A toothed-belt pulley on a crawler turns on two 6004 bearings (bore 20, width 12), pressed into its hub, and needs a standing axle through them. Take the face of the inner support as zero. The bearings' outermost faces lie at 15 and 85 mm, and the outer support plate at 109 mm. One M10 bolt passes through everything and clamps the axle between the two supports. The inner support has a slot 14.2 mm wide through its 3 mm wall, along which the axle is shifted to tension the belt; the bolt's nut lies right behind this wall. The belt's two runs pull with 300 N each. The axle must go through the bearings by hand, and hold the pulley sideways. It works wet, outdoors; 400 are needed a year.

The clamped axle is a hollow column with a bearing seat, turned from 303 stainless because it stands in spray.

- The seat is 19.97 mm, so it slides through the 20 mm rings by hand and no fitting force passes through the balls. That is allowable because the axle stands still.
- A 25 mm collar, 15 mm long, sets the first bearing's place. A circlip groove, 19 mm across and starting at 85 mm, holds the second.
- A 14 mm spigot, 2.5 mm long, runs in the slot and ends 0.5 mm short of the nut, so the collar's face takes the clamping.
- The bore is 10.5 mm for the bolt.

With all 600 N taken at mid-span, the moment is 600 × 109 / 4 = 16.4 N m, which gives about 23 MPa in the hollow section. The diameter follows from the bearings, not from strength.

The model, in CadQuery:

```python
"""Idler axle. z is the distance from the crawler's middle; the inner support's face, zero in the brief, lies at z = 157. The axle stands still, so it slides by hand through both inner rings, which lie between its collar and a circlip."""

import cadquery as cq

CLEAR = {3: 3.4, 4: 4.5, 5: 5.5, 6: 6.6, 8: 9, 10: 10.5, 12: 13}
BEARING = {6001: (12, 28, 8, 17.1), 6002: (15, 32, 9, 20.4), 6004: (20, 42, 12, 27)}  # bore, outside, width, inner ring
LEAD = 0.5  # lead-in chamfer
SLIP = 0.03
PULLEY_HUB_L = 70
TRACK_Y = 207
BOX_Y = 140
PLATE_Y = 266
COLLAR_D = 25
CIRCLIP_GROOVE = 19
CIRCLIP_SLOT = 1.3
GUIDE_T = 17
AXLE_SPIGOT = (14, 2.5)


def cylinder(diameter, start, end):
    return cq.Workplane("XY", origin=(0, 0, start)).circle(diameter / 2).extrude(end - start)


def circlip_groove(z):
    return (
        cq.Workplane("XY", origin=(0, 0, z))
        .circle(COLLAR_D / 2)
        .circle(CIRCLIP_GROOVE / 2)
        .extrude(CIRCLIP_SLOT)
    )


face, (spigot, spigot_l) = BOX_Y + GUIDE_T, AXLE_SPIGOT
collar_end = TRACK_Y - PULLEY_HUB_L / 2

collar = cylinder(COLLAR_D, face, collar_end).edges("%CIRCLE").chamfer(LEAD)
seat = cylinder(BEARING[6004][0] - SLIP, collar_end, PLATE_Y).faces(">Z").edges().chamfer(LEAD)
axle = (
    cylinder(spigot, face - spigot_l, face)
    .faces("<Z").edges().chamfer(LEAD)
    .union(collar)
    .union(seat)
    .cut(cylinder(CLEAR[10], face - spigot_l, PLATE_Y))
    .edges(cq.selectors.RadiusNthSelector(0)).chamfer(LEAD)
    .cut(circlip_groove(TRACK_Y + PULLEY_HUB_L / 2))
)

result = axle
```
